In our wafer robot a ball screw lifts the carriage. This block joins the screw's nut to the underside of the carriage's upper deck. Take the screw's axis as origin, y rearward.

- Nut: body 28 mm across, rising through the block. Its flange lies underneath, 18 mm below the deck, so that the body stays clear of the column's top. Six M5 screws come up through the flange at radius 19, at 0, 45, 135, 180, 225 and 315°.
- Deck: M5 screws come down at (±23.5, ±18.5), with enough play to let the nut find its line.
- Grease: it enters from a nipple in the deck at (0, −22) and must reach the port in the flange's face at (0, −17.5).
- Room: x = ±33, y = −32 to 31.5.

The screw pushes with up to 1,070 N, up or down. Grease must not get into the class 1 air outside. 300 a year.

With the flange underneath, the carriage's weight and the lifting thrust press block and flange together. Only a downward push loads the nut's screws, with 1,070 / 6 = 178 N each.

The block is 60 × 50 × 18 mm. That leaves 4 mm of metal outside the deck's screws, and at least 3 mm to everything round it. All ten M5 threads go right through, so they can be tapped from either side. The bore is 28.5 mm: the nut's body passes freely, and its flange and screws do the holding.

Nipple and port are 4.5 mm apart, so a straight hole won't join them. A groove 3 mm wide and 2 mm deep in the top face leads from under the nipple to a 2.5 mm hole above the port. The deck closes the groove, which saves a cross drilling and its plug.

Plate of 6061-T6 is milled in two set-ups. It is light, since it travels with the lift, and needs no tooling. Clear anodised, threads masked.

The model, in OpenSCAD:

```openscad
// Nut block.

$fn = 96;
eps = 0.01;

PASSAGE_D = 2.5;
// from the screw's axis: the nut's port, and its nipple on the upper deck
GREASE_PORT_Y = -17.5;
GREASE_NIPPLE_Y = -22;
GREASE_WAY_W = 3;
GREASE_WAY_DEPTH = 2;
NUT_D = 28;
NUT_SCREWS = polar(19, [0, 45, 135, 180, 225, 315]);
NUT_BLOCK = [60, 50, 18];
NUT_BLOCK_SCREWS = left_right(both_sides([[23.5, 18.5]]));
CORNER_R = 4;

thickness = NUT_BLOCK[2];

function polar(radius, angles) = [for (a = angles) radius * [cos(a), sin(a)]];

function left_right(points) = [for (side = [-1, 1], p = points) [side * p[0], p[1]]];

function both_sides(points) = [for (side = [-1, 1], p = points) [p[0], side * p[1]]];

// Plain holes, and tapped ones at their major diameter.
module drill(places, diameter, depth) {
    for (p = places)
        translate([p[0], p[1], -eps])
            cylinder(d = diameter, h = depth + 2 * eps);
}

// In the nut block's top, from over the nut's port to under the deck's nipple
module grease_way() {
    hull()
        for (y = [GREASE_NIPPLE_Y, GREASE_PORT_Y])
            translate([0, y])
                circle(d = GREASE_WAY_W);
}

difference() {
    linear_extrude(thickness)
        offset(r = CORNER_R)
            square([NUT_BLOCK[0] - 2 * CORNER_R, NUT_BLOCK[1] - 2 * CORNER_R], center = true);

    drill([[0, 0]], NUT_D + 0.5, thickness);
    drill(concat(NUT_SCREWS, NUT_BLOCK_SCREWS), 5, thickness);
    drill([[0, GREASE_PORT_Y]], PASSAGE_D, thickness);
    translate([0, 0, thickness - GREASE_WAY_DEPTH])
        linear_extrude(GREASE_WAY_DEPTH + eps)
            grease_way();
}
```
